- Gives at least 75 N of lift under the deck of an underwater vehicle, to 1,500 m.
- Datum: the deck's underside, on the centreline; y runs aft. Room: y −435 to −100, and 405 mm to each side.
- Four M8 bolts pass the 15 mm deck at x ±340, y −270 and −145. The deck moves up to 1.3 mm there with temperature.
- Four drain slots in the deck, 40 x 110 mm, centred at x ±90 and ±270, y −365, must stay open.
- Below: clamps at x ±338, y −411 to −379, rise to 46 mm under the deck. A 12 mm rod joins them.
- An instrument's plug, 22 mm across, rises to 58 mm under the deck at x −250, y −190. Its lead leaves aft.
- One a year.

Only a foam that does not crush at 15 MPa will do. Epoxy syntactic foam of 0.4 kg a litre lifts 0.625 kg a litre. The block is sawn, routed, drilled and painted.

It is 800 mm wide and runs from y −430 to −102. A flat block 82 mm deep would hit the rod and its clamps. The underside therefore slopes by 8°, from 36 mm deep at the front to 82 mm aft, and passes the clamps by about 3 mm. After all cuts about 14 litres remain: 14 × 0.625 × 9.81 = 86 N.

Notches 48 mm wide run forward from under the drains, and one runs aft over the plug for its lead. The bolt heads sit in 32 mm pockets that leave 49 mm of foam above them. The bolt holes are 11.5 mm, so 1.75 mm round each bolt lets the deck move.

The model, in build123d:

```python
"""Fore float."""

from math import radians, tan
from build123d import *

DECK_Z = 340
DRAINS, DRAIN_W, DRAIN_L, DRAIN_Y = (-270, -90, 90, 270), 40, 110, -365
ROD_HOLE_D = 11.5
NUT_POCKET_D = 32
FLOAT_W = 800  # two floats under the deck carry the payload, or the ballast that stands in for it
FORE_FLOAT = dict(ends=(-430, -102), height=82, slope=8, grip=49, bolt_x=340, bolt_ys=(-270, -145))  # grip: the foam left under a bolt's washer
FLOAT_WAY, FLOAT_KEYHOLE_D = 48, 22  # the notches' width, and a hole for the key of any screw under the deck; no such screw lies over this float, so it gets no keyhole
HOUSING_D = 230
HOUSING_Y = -40
HOUSING_Z = 470
HOUSING_CRADLES, HOUSING_CRADLE = (HOUSING_Y + 50, HOUSING_Y + 380), dict(bore=HOUSING_D, wall=15, screw=8, height=HOUSING_Z - DECK_Z, foot=110)
BOX_AT = (350, 195)
BOX_FEET = ((0, -82), (0, 82))
COMP_L = 60
COMP_AT = (-290, 105)
COMP_FEET = (-35, 35)
TILT_COMP_AT = (378, 16)
TILT_COMP_FEET = (9, 29)
LOG_AT = (-250, -190)
UNDER = (Align.CENTER, Align.CENTER, Align.MAX)
SIDES = (-1, 1)


def outline(*corners):
    """A sketch through corners (x, y); a third value rounds that corner, or breaks it if negative."""
    points = [c[:2] for c in corners]
    turning = sum(a[0] * b[1] - a[1] * b[0] for a, b in zip(points, points[1:] + points[:1]))
    with BuildSketch() as shape:
        Polygon(*(points if turning > 0 else points[::-1]), align=None)
        for x, y, size in (c for c in corners if len(c) > 2):
            corner = shape.vertices().sort_by_distance((x, y))[0]
            fillet(corner, size) if size > 0 else chamfer(corner, -size)
    return shape.sketch


def drilled(d, depth):
    Cylinder(d / 2, depth, align=UNDER, mode=Mode.SUBTRACT)


def float_bolts(sizes):
    return [(s * sizes["bolt_x"], y) for s in SIDES for y in sizes["bolt_ys"]]


HOUSING_FEET = [(s * HOUSING_CRADLE["foot"], y) for y in HOUSING_CRADLES for s in SIDES]
OIL_FEET = [(BOX_AT[0] + x, BOX_AT[1] + y) for x, y in BOX_FEET] + [(COMP_AT[0] + x, COMP_AT[1] + COMP_L / 2) for x in COMP_FEET] + [(TILT_COMP_AT[0], TILT_COMP_AT[1] + y) for y in TILT_COMP_FEET]


def notches(*spans):
    """Slots along the keel, from (x, y, to y)."""
    with BuildSketch() as slots:
        for x, start, end in spans:
            with Locations((x, (start + end) / 2)):
                SlotCenterToCenter(abs(end - start), FLOAT_WAY, rotation=90)
    return slots.sketch


def fore_float_ways():
    """Under the deck's drains, and over the log's plug."""
    return notches(*[(x, DRAIN_Y + (DRAIN_L - DRAIN_W) / 2, FORE_FLOAT["ends"][0]) for x in DRAINS], (*LOG_AT, FORE_FLOAT["ends"][1]))


sizes = FORE_FLOAT
ways = fore_float_ways()

(fore, aft), height = sizes["ends"], sizes["height"]
rise = (aft - fore) * tan(radians(sizes["slope"]))
with BuildPart() as block:
    extrude(Plane.YZ * outline((fore, 0), (fore, rise - height), (aft, -height), (aft, 0)), FLOAT_W / 2, both=True)
    extrude(ways, -height, mode=Mode.SUBTRACT)
    with Locations(*[(x, y, -sizes["grip"]) for x, y in float_bolts(sizes)]):
        drilled(NUT_POCKET_D, height)
        Hole(ROD_HOLE_D / 2)
    for foot in (foot for foot in HOUSING_FEET + OIL_FEET if fore < foot[1] < aft):
        with Locations(foot):
            Hole(FLOAT_KEYHOLE_D / 2)

result = block.part
```
